- Cover for the motor end of a toothed belt drive on a welding robot's elbow. It keeps spatter, dust and fingers out.
- Datum: the large pulley's axis, where it meets the face of the motor plate. u runs toward the small pulley, v across, w up from the plate.
- Pulleys: flanges of 80 mm at u = 0 and 51 mm at u = 126.7, both up to w = 29. The belt runs between them.
- Plate: M4 threads at (100, 38), (100, -38) and (162, 0). Its edge is 46 mm from the small pulley's axis.
- A second cover closes the side u < 0. Where they meet it is 114 mm wide and 34 mm high.
- A fixed 46 mm tube stands on the large pulley's axis and passes out through the covers. Plate and covers move up to 2 mm along u when the belt is tensioned.
- A bracket on that tube begins at w = 42.5. The cover must come off with tube and bracket in place.
- 200 a year.

The tube decides how this cover comes off. It can't be lifted over the bracket, so it is open at u = 0: it rises 8 mm, to w = 42, and slides away along the belt.

At 200 a year a mould for a plain guard is hard to justify, and a folded one would need welded corners. PA12 printed from powder and dyed black gives the shape directly, with 3 mm walls.

- The outline tapers from 57 mm radius at the joint, to match the other cover, to 42 mm round the small pulley. That stays 4 mm inside the plate's edge.
- The inside is 31 mm deep, 2 mm above the pulleys.
- Three 12 mm posts stand over the plate's threads. The nearest clears the small pulley's flange by almost 4 mm.
- Each post is counterbored to leave 5 mm under the head, so a short M4 x 12 screw reaches the plate.
- Its half of the tube's opening has a 26 mm radius. The tube's is 23, so 3 mm is left. Tensioning draws this half away from the tube; it is the other cover's half that closes in, from 3 mm to 1.
- It stops 0.2 mm short of the joint, so the two covers never jam.

The part in build123d (millimetres):

```python
"""J4 belt cover.

Drawn with its outer face on z = 0 and its rim, which stands on the motor plate, at z = 34: z = 34 - w.
The large pulley's axis is at x = 0, y = 190, and u runs from there at -34 degrees to x.
"""

import math
from collections import namedtuple
from build123d import *

CLEAR = {3: 3.4, 4: 4.5, 5: 5.5, 6: 6.6, 8: 9, 10: 11, 12: 13.5, 16: 18}  # ISO 273, medium, except M16, which has 17.5 there
SINK = {3: 6, 4: 8, 5: 10, 6: 11, 8: 15, 10: 18, 12: 20, 16: 26}  # counterbores for ISO 4762 heads
ELBOW_RISE = 190
BARREL_REAR = 90
J4_TUBE = (46, 43)
J4_MOTOR_ANGLE = -34
J4_PLATE_T = 8
J4_COVER_X = 48
J4_COVER_WALL = 3
Belt = namedtuple("Belt", "pitch width teeth driver driven")
J4_BELT = Belt(5, 15, 90, 30, 48)
BELT_TAKE_UP = 2
J4_AT = (0, ELBOW_RISE)
CUT = Mode.SUBTRACT
PLANES = {"X": Plane.YZ, "Y": Plane.XZ, "Z": Plane.XY}
WAYS = {"X": Vector(1, 0, 0), "Y": Vector(0, 1, 0), "Z": Vector(0, 0, 1)}


def polar(r, angle, at=(0, 0)):
    return at[0] + r * math.cos(math.radians(angle)), at[1] + r * math.sin(math.radians(angle))


def corners(w, h, at=(0, 0)):
    return [(at[0] + a * w / 2, at[1] + b * h / 2) for a, b in ((-1, -1), (1, -1), (1, 1), (-1, 1))]


def spot(axis, level, at=(0, 0)):
    return PLANES[axis].from_local_coords(tuple(at)) + WAYS[axis] * level


def outline(points, r=0):
    """A polygon with rounded corners; a third number gives a corner its own radius."""
    runs = []
    for before, here, after in zip(points[-1:] + points[:-1], points, points[1:] + points[:1]):
        p, radius = Vector(*here[:2]), here[2] if len(here) > 2 else r
        a, b = (Vector(*before[:2]) - p).normalized(), (Vector(*after[:2]) - p).normalized()
        half = math.radians(a.get_angle(b)) / 2
        runs.append((p + a * (radius / math.tan(half)), p + (a + b).normalized() * (radius / math.sin(half) - radius), p + b * (radius / math.tan(half))))
    edges = []
    for run, following in zip(runs, runs[1:] + runs[:1]):
        edges += [Edge.make_three_point_arc(*run)] if (run[0] - run[2]).length > 1e-6 else []
        edges += [Edge.make_line(run[2], following[0])] if (run[2] - following[0]).length > 1e-6 else []
    return upward(Face(Wire(edges)))


def upward(face):
    return face if face.normal_at().Z > 0 else -face


def hull(r1, at1, r2, at2):
    """Two circles and the tangents between them."""
    way = math.degrees(math.atan2(at2[1] - at1[1], at2[0] - at1[0]))
    side = math.degrees(math.acos((r1 - r2) / math.dist(at1, at2)))
    a, b, c, d = polar(r1, way + side, at1), polar(r1, way - side, at1), polar(r2, way - side, at2), polar(r2, way + side, at2)
    return upward(Face(Wire([Edge.make_three_point_arc(a, polar(r1, way + 180, at1), b), Edge.make_line(b, c), Edge.make_three_point_arc(c, polar(r2, way, at2), d), Edge.make_line(d, a)])))


def laid_at(axis, level, sketch):
    return Pos(WAYS[axis] * level) * (PLANES[axis] * sketch)


def pad(axis, sketch, start, end, mode=Mode.ADD):
    extrude(laid_at(axis, start, sketch), amount=abs(end - start), dir=WAYS[axis] * math.copysign(1, end - start), mode=mode)


def rods(axis, d, start, end, places=((0, 0),), mode=Mode.ADD):
    add([Solid.make_cylinder(d / 2, abs(end - start), Plane(spot(axis, min(start, end), at), PLANES[axis].x_dir, WAYS[axis])) for at in places], mode=mode)


def blend(axis, sections, mode=Mode.ADD, ruled=True):
    loft([laid_at(axis, level, sketch) for level, sketch in sections], ruled=ruled, mode=mode)


def belt_centres(belt):
    """The distance between the pulleys that the belt's length gives."""
    rest, step = belt.pitch * (belt.teeth - (belt.driver + belt.driven) / 2), belt.pitch * (belt.driven - belt.driver) / (2 * math.pi)
    return (rest + math.sqrt(rest * rest - 8 * step * step)) / 4


J4_MOTOR_AT = polar(belt_centres(J4_BELT), J4_MOTOR_ANGLE, J4_AT)


def along_j4_belt(along, across=0):
    return polar(across, J4_MOTOR_ANGLE + 90, polar(along, J4_MOTOR_ANGLE, J4_AT))


J4_COVER_SCREWS = {1: [along_j4_belt(100, -38), along_j4_belt(100, 38), along_j4_belt(162)], -1: [along_j4_belt(-32, way * 38) for way in (-1, 1)]}
J4_COVER_H = BARREL_REAR - J4_PLATE_T - J4_COVER_X
way = 1

shape = lambda inset: hull(57 - inset, J4_AT, 42 - inset, J4_MOTOR_AT)
with BuildPart() as cover:
    blend("Z", [(0, shape(3)), (3, shape(0)), (J4_COVER_H, shape(0))])
    blend("Z", [(J4_COVER_WALL, shape(J4_COVER_WALL + 1)), (J4_COVER_WALL + 1, shape(J4_COVER_WALL)), (J4_COVER_H, shape(J4_COVER_WALL))], CUT)
    pad("Z", outline([along_j4_belt(way * u, v) for u, v in corners(200, 140, (-99.8, 0))]), 0, J4_COVER_H, CUT)
    rods("Z", 12, 3, J4_COVER_H, J4_COVER_SCREWS[way])
    rods("Z", SINK[4], 0, J4_COVER_H - 5, J4_COVER_SCREWS[way], CUT)
    rods("Z", CLEAR[4], 0, J4_COVER_H, J4_COVER_SCREWS[way], CUT)
    rods("Z", J4_TUBE[0] + 2 * BELT_TAKE_UP + 2, 0, J4_COVER_WALL, [J4_AT], CUT)

result = cover.part
```
